The handle's shaft winds a spring-loaded crank through this part, which also keeps the shaft from reaching OFF while contacts are closed. Angles run anticlockwise from the right, seen from the front; heights from the switch's back.

- Shaft: 12 mm square, turning 90° clockwise to ON; its flats lie at 45° to the horizontal at OFF.
- Crank: two opposite dogs 8 mm wide, 12 to 16.6 mm from the axis, at 153° at OFF. Dead centre is 63° on. The shaft must bring it there at 79° of its travel, and on the way back at 18°. Beyond it the crank runs free.
- Carrier: a stem 20 to 24 mm above the axis, its right edge 10 mm right of it, leaning 4° and thickened down to 18 mm above the axis; another opposite. With the contacts closed, the stems must stop the shaft at least 10° before OFF. Open, their tips lie at 62.
- Room: heights 65 to 71, radius 26.8.
- Up to 50 N m by hand.

The two dead-centre positions differ by 79 - 18 = 61°. That is the free angle between the driver's arms, and it lets the crank run ahead. Two arms of 17.8 mm radius push the dogs. The gaps' ends are shaped as slots 8.1 mm wide, so each dog is met by a flat face.

Two teeth reach out to 26.2 mm, 0.6 inside the room. Their faces lean 4° like the stems and meet them flat, 13° before OFF. At 50 N m each tooth presses with 50 / (2 x 0.021) = 1,190 N. The driver's underside is at 65.2, so stems with their tips at 62 pass below it.

The plate is 5.6 mm thick in a room of 6. That is thin for such loads, so it is hardened 42CrMo4. Arms, teeth and leaning faces come from one investment casting. The square is cast small and broached to 12.15 before hardening, for little play on the shaft.

The model, in CadQuery:

```python
"""Driver. Its two arms push the crank's dogs, and the gaps between them are the lost motion. Its teeth pass over the carrier's stems only when every break
stands at least 5 open: whatever sticks or breaks, they keep the shaft 10 degrees or more from OFF while a pole is closed, so that nobody can padlock the switch as open or take the enclosure's cover off.
Z counts from the switch's back. The driver is drawn half-way through the shaft's throw: at OFF it stands 45 degrees further anticlockwise."""

from math import cos, radians, sin, tan
import cadquery as cq

PLAY = 0.2  # a side, round what sits or runs in a moulding
HALF_TURNS = (0, 180)
SWITCH_H = 129
SWITCH_FLOOR = 4
GAP, LAND = 10, 7  # from horn to knife at OFF; flat on flat at ON
HORN_H = 2
BEVEL_H = 6
STROKE = GAP + HORN_H + BEVEL_H + LAND
WEB_H = 21.5
OVERRUN = 3.5  # room beyond each end of the stroke, in which the buffers stop the carrier
CARRIER_Z = SWITCH_FLOOR + OVERRUN
RAMP_X, RAMP_LEAN, RAMP_MEETS = 11, 4, 13  # the driver's teeth reach a closed carrier so many degrees before OFF
THROW, DEAD_ON, DEAD_OFF = 90, 79, 18  # of the shaft: in all, and at the dead centre on its way to ON and to OFF; the handle leads it by the socket's play
LOST_MOTION = DEAD_ON - DEAD_OFF
SHAFT_OFF = THROW / 2
SHAFT = 12
SHAFT_PLAY = 0.15
SQUARE_R = 0.2
CRANK_T = 10
DRIVE_Z = 76
END_FLOAT = 0.1
CRANK_Z = DRIVE_Z - CRANK_T / 2
DOG_W = 8
DRIVER_T, DRIVER_HUB_R, DRIVER_R, TOOTH_R, TOOTH_BACK = 5.6, 11.7, 17.8, 26.2, -8
DRIVER_Z = CRANK_Z - PLAY - DRIVER_T


def plane(turn=0):
    """The driver's underside, turned about the shaft."""
    return cq.Workplane("XY", origin=(0, 0, DRIVER_Z)).transformed(rotate=(0, 0, turn))


def sector(r0, r1, start, arc):
    def at(r, angle):
        return r * cos(radians(angle)), r * sin(radians(angle))

    middle, end = start + arc / 2, start + arc
    return (
        plane()
        .moveTo(*at(r0, start))
        .lineTo(*at(r1, start))
        .threePointArc(at(r1, middle), at(r1, end))
        .lineTo(*at(r0, end))
        .threePointArc(at(r0, middle), at(r0, start))
        .close()
        .extrude(DRIVER_T)
    )


def ramp_x(z):
    """The leaning edge of a stem, at the height z above the carrier's underside."""
    return RAMP_X - (z - WEB_H) * tan(radians(RAMP_LEAN))


square = SHAFT + SHAFT_PLAY

top, gap = DRIVER_Z + DRIVER_T, 90 + DEAD_OFF - SHAFT_OFF
face = [(ramp_x(z - CARRIER_Z - STROKE), z) for z in (DRIVER_Z, top)]

driver = plane().circle(DRIVER_R).extrude(DRIVER_T)
for turn in HALF_TURNS:
    driver = driver.cut(sector(SHAFT / 2, TOOTH_R, turn + gap, LOST_MOTION))
for turn in (gap, gap + LOST_MOTION):
    driver = driver.cut(plane(turn).rect(2 * TOOTH_R, DOG_W + END_FLOAT).extrude(DRIVER_T))
driver = driver.union(plane().circle(DRIVER_HUB_R).extrude(DRIVER_T))

tooth = sector(DRIVER_HUB_R, TOOTH_R, TOOTH_BACK + SHAFT_OFF - RAMP_MEETS, 90).intersect(
    cq.Workplane("XZ")
    .polyline([*face, (TOOTH_R, top), (TOOTH_R, DRIVER_Z)])
    .close()
    .extrude(SWITCH_H / 2, both=True)
)
for turn in HALF_TURNS:
    driver = driver.union(tooth.rotate((0, 0, 0), (0, 0, 1), turn + RAMP_MEETS - SHAFT_OFF))

driver = driver.cut(plane().rect(square, square).extrude(DRIVER_T).edges("|Z").fillet(SQUARE_R))

result = driver
```
